A robot's column turns on a fixed base, and its cables rise through the middle of an oil-filled gear space. This part keeps oil and cables apart.

- Datum: underside of the base's deck, z up.
- The deck is 30 mm thick, bored 92 mm, and open from below for fitting. An oil sump in its top, 4 mm deep, cuts into the bore on one side. The joint must hold oil.
- Above it the tube passes a hole of 94 mm in the reducer. The lower part of the hole is fixed; the upper part is in the input gear, which turns round the tube at up to 910 rpm.
- A 90 mm shaft seal in the turning column runs on the tube from z = 233 to 245, at up to 105° a second.
- The cable set is 31 mm across, and plugs up to 60 mm are drawn through it. The set twists inside and must not chafe at either end.
- No load but its own fit.
- 300 a year.

The seal asks for a smooth 90 mm outside, and that also clears the 94 mm hole by 2 mm all round. With a 5 mm wall the bore is 80 mm, which passes the plugs.

I turn it from steel in one piece, 263 mm long. Turning leaves a fine spiral that can carry oil past the lip, so the seal's track, from z = 230 to 248, is then plunge-ground to Ra 0.2 to 0.8 µm. The lower end is a press fit in the deck: 92.08 mm in a 92 mm bore over 28 mm, and over 26 mm beside the sump, so the fit itself shuts the oil in. A short cone leads from the 90 mm tube to this seat, and lets the tube slide up from below without scoring the bore. A 100 mm collar, 6 mm thick, stops it against the deck's underside.

The top ends at z = 257, 12 mm above the seal, so in work the lip never meets the edge. It passes it once, in fitting. The 1 mm chamfer there brings the edge down only to 88 mm, about the lip's free size, so lip and tube are brought together over a thin, greased fitting sleeve. Both ends of the bore have 2 mm chamfers for the cables.

The model, in build123d:

```python
"""Cable tube. z runs up from the base's foot; the underside of the deck, the brief's datum, is at z = 195."""

import math
from build123d import *

PRESS = 0.04
BASE_H = 225
BASE_DECK = 30
TUBE_D = 90
TUBE_SEAT = 92
TUBE_TOP = 452
features = []  # the tube's machined features, with their sizes


def note(kind, **sizes):
    features.append(dict(kind=kind, **sizes))


def outline(points):
    """A face through (x, y) corners; a third number rounds that corner."""
    face = Face(Wire.make_polygon([p[:2] for p in points]))
    for x, y, radius in (p for p in points if len(p) > 2):
        face = face.fillet_2d(radius, [face.vertices().sort_by_distance((x, y, 0))[0]])
    return face


def chamfered(profile):
    """(r, z) corners; a third number chamfers that corner."""
    out = []
    for before, p, after in zip(profile[-1:] + profile[:-1], profile, profile[1:] + profile[:1]):
        out += [tuple(p[i] + (q[i] - p[i]) * p[2] / math.dist(p[:2], q[:2]) for i in (0, 1)) for q in (before, after)] if len(p) > 2 else [p]
    return out


def turned(profile, on=Plane.XY, mode=Mode.ADD):
    revolve(on.location * (Plane.XZ * outline(chamfered(profile))), Axis(on.origin, on.z_dir), mode=mode)
    note("turned", profile=chamfered(profile))


z0, r, seat = BASE_H - BASE_DECK, TUBE_D / 2, TUBE_SEAT / 2 + PRESS
with BuildPart() as tube:
    turned([(r - 5, z0 - 6, 2), (r + 5, z0 - 6, 1), (r + 5, z0), (seat, z0), (seat, BASE_H - 2), (r, BASE_H), (r, TUBE_TOP, 1), (r - 5, TUBE_TOP, 2)])

result = tube.part
```
